This part carries the motor and the inner shaft bearings of a small spur gearbox and holds the whole box in a model tank's hull. From the output axis, rearward and up positive, the other axes lie at (-18.2, 9.3), (-37.4, 9.3), (-54.9, 22.0) and, for the motor, (-66.8, 38.5) mm. The output bearing is 12 mm outside and the other three 8 mm, all flanged on the gear side. The motor has a 10 mm pilot and two M2.5 holes 17 mm apart, on a line rising 36° to the rear. M3 spacers to the opposite plate stand at (-27, 29), (-75, -1) and (-79, 25). Two M3 posts end 12 mm below the output axis, at -34 and -19 mm, 10 mm from the motor-side face. The deck is 59 mm above the axis. The output bearing takes up to 141 N. 3,000 a year.

All axes must keep their distances, so every seat goes into one sheet. I use 1.5 mm DC01. Less its lead-in, the worst seat sees 141 N / (12 x 1.2) = 9.8 MPa, which the thin edge bears easily.

The laser cuts the outline and leaves stock in the bearing seats. They are then reamed to 7.99 and 11.99 mm for a light press fit, with a 0.3 mm lead-in on the gear side, where the bearings enter up to their flanges. The motor's pilot gets 10.1 mm and its screws 2.8 mm.

The posts stand to one side, so a foot 27 mm long is bent from the lower edge towards the motor, with two 3.4 mm holes. That play lets the gearbox line up on its output shaft before the screws are tightened. The top rises 53 mm above the output axis, under the deck. The plate is blackened against rust.

CAD program (build123d, mm):

```python
"""Left inner plate, drawn where it stands in the hull: x runs to the rear and z up, and the output axis lies at x = 198, z = 53.
The motor-side face lies on y = -35 and the gear side on y = -36.5; the hull's middle is y = 0."""

import math
from build123d import *

LEFT, RIGHT = -1, 1
DOWN = (Align.CENTER, Align.CENTER, Align.MAX)
LEAD_IN = 0.3  # the chamfer at the mouth of a seat
BEARING_PRESS = 0.01
SPROCKET = (198, 53)
STAGES = ((0.6, 12, 56), (0.6, 24, 48), (0.6, 16, 48), (0.8, 12, 39))  # module, pinion, wheel
STAGE_ANGLES = ({LEFT: 126, RIGHT: 260}, 144, 180, 153)  # where each pinion lies from its wheel
PLATE_T = 1.5
PLATE_Y = 35
PLATE_BOTTOM = 44.5
SPACERS = ((171, 82), (123, 52), (119, 78))
FOOT_X = (158, 185)
FOOT_Y = 18
FOOT_Z = 41
FOOT_HOLES = ((164, 25), (179, 25))
OUTPUT_COLLAR = 9.4
BEARINGS = {"wheel": (3, 8, 3, 9.2, 0.6), "gear": (4, 8, 3, 9.2, 0.6), "output": (8, 12, 3.5, 13.6, 0.8)}  # MF83, MF84, MF128
MOTOR_PILOT = (10, 2)
MOTOR_HOLES = 17


def polar(centre, radius, degrees):
    return centre[0] + radius * math.cos(math.radians(degrees)), centre[1] + radius * math.sin(math.radians(degrees))


def gear_axes(side):
    """Motor, the three reduction shafts and the output."""
    axes = [SPROCKET]
    for (module, pinion, wheel), angle in zip(STAGES[::-1], STAGE_ANGLES[::-1]):
        axes.insert(0, polar(axes[0], module * (pinion + wheel) / 2, angle[side] if isinstance(angle, dict) else angle))
    return axes


def motor_screws(side):
    return [polar(gear_axes(side)[0], MOTOR_HOLES / 2, STAGE_ANGLES[0][side] + turn) for turn in (90, -90)]


def point(at, y, side):
    return at[0], side * y, at[1]


def across(at, y, side, turn=0, outward=True):
    """A plane on a cross axis: its z points out of the hull, its x is turned up from the hull's."""
    x, z = polar((0, 0), 1, turn)
    return Plane(point(at, y, side), (x, 0, z), (0, side if outward else -side, 0))


def outline(points, plane=Plane.XY):
    """A closed sketch through points; a third number rounds that corner."""
    with BuildSketch(plane) as sketch:
        with BuildLine():
            Polyline(*[corner[:2] for corner in points], close=True)
        make_face()
        for x, y, radius in (corner for corner in points if len(corner) == 3):
            fillet(sketch.vertices().sort_by_distance((x, y, 0))[0], radius)
    return sketch.sketch


def hole(d, depth):
    return Cylinder(d / 2, depth, align=DOWN, mode=Mode.SUBTRACT)


def lead_in(d, size=LEAD_IN):
    """The chamfer of a hole that goes down from z = 0."""
    return Cone(d / 2, d / 2 + size, size, align=DOWN, mode=Mode.SUBTRACT)


def quarter_bend(corner, ways, thick, radius):
    """A quarter ring in the current sketch, inside the outer corner of a sheet; ways: which way the legs run."""
    outer = radius + thick
    with BuildSketch() as ring:
        with Locations((corner[0] + ways[0] * outer, corner[1] + ways[1] * outer)):
            Circle(outer)
            Circle(radius, mode=Mode.SUBTRACT)
        with Locations((corner[0] + ways[0] * outer / 2, corner[1] + ways[1] * outer / 2)):
            Rectangle(outer, outer, mode=Mode.INTERSECT)
    return ring.sketch


def bearing_seat(kind):
    return BEARINGS[kind][1] - BEARING_PRESS


def plate_outline(side=None):
    """Corners (x, z, radius) of a gearbox plate; side: the inner one of that gearbox."""
    front = [(114, 86, 5), (113, 47, 4), (117, PLATE_BOTTOM, 2)]
    if side == LEFT:
        top = [(152, 89, 6), (146, 106, 11), (118, 106, 14)]
        front[0] = (114, 80, 10)
    else:
        top = [(154, 91, 12), (136, 91, 12), (129, 84, 5)]
    return [(207, PLATE_BOTTOM, 5), (207, 62, 12), (192, 78, 25), (174, 87.5, 7), (162, 84, 5), *top, *front]


def plate_holes(side=None):
    """Bearing seats, and plain holes: (centre, diameter)."""
    axes = gear_axes(side or LEFT)
    seats, plain = [(axis, bearing_seat("gear")) for axis in axes[1:4]], [(at, 3.2) for at in SPACERS]
    if side is None:
        return seats, plain + [(SPROCKET, OUTPUT_COLLAR + 1.6)]
    return seats + [(SPROCKET, bearing_seat("output"))], plain + [(axes[0], MOTOR_PILOT[0] + 0.1), *[(at, 2.8) for at in motor_screws(side)]]


def plate_sketch(side=None, stock=0):
    """stock: what is left in the bearing seats for the reamer."""
    seats, plain = plate_holes(side)
    with BuildSketch() as sketch:
        add(outline(plate_outline(side)))
        for centre, d in [(at, d - stock) for at, d in seats] + plain:
            with Locations(centre):
                Circle(d / 2, mode=Mode.SUBTRACT)
    return sketch.sketch


side = LEFT

knee = 2 * PLATE_T
with BuildPart() as plate:  # the foot points to the hull's middle
    extrude(Plane.XZ.offset(-side * PLATE_Y) * plate_sketch(side), PLATE_T, dir=(0, side, 0))
    with BuildSketch(Plane.YZ.offset(FOOT_X[0])):
        add(quarter_bend((side * (PLATE_Y + PLATE_T), FOOT_Z), (-side, 1), PLATE_T, PLATE_T))
        with Locations((side * (PLATE_Y + PLATE_T / 2), FOOT_Z + knee + 0.5)):
            Rectangle(PLATE_T, 1)
        with Locations((side * (PLATE_Y - PLATE_T + FOOT_Y) / 2, FOOT_Z + PLATE_T / 2)):
            Rectangle(PLATE_Y - PLATE_T - FOOT_Y, PLATE_T)
    extrude(amount=FOOT_X[1] - FOOT_X[0])
    with Locations(*[(x, side * y, FOOT_Z + PLATE_T) for x, y in FOOT_HOLES]):
        hole(3.4, PLATE_T)
    for centre, d in plate_holes(side)[0]:
        with Locations(across(centre, PLATE_Y + PLATE_T, side)):
            lead_in(d)

result = plate.part
```
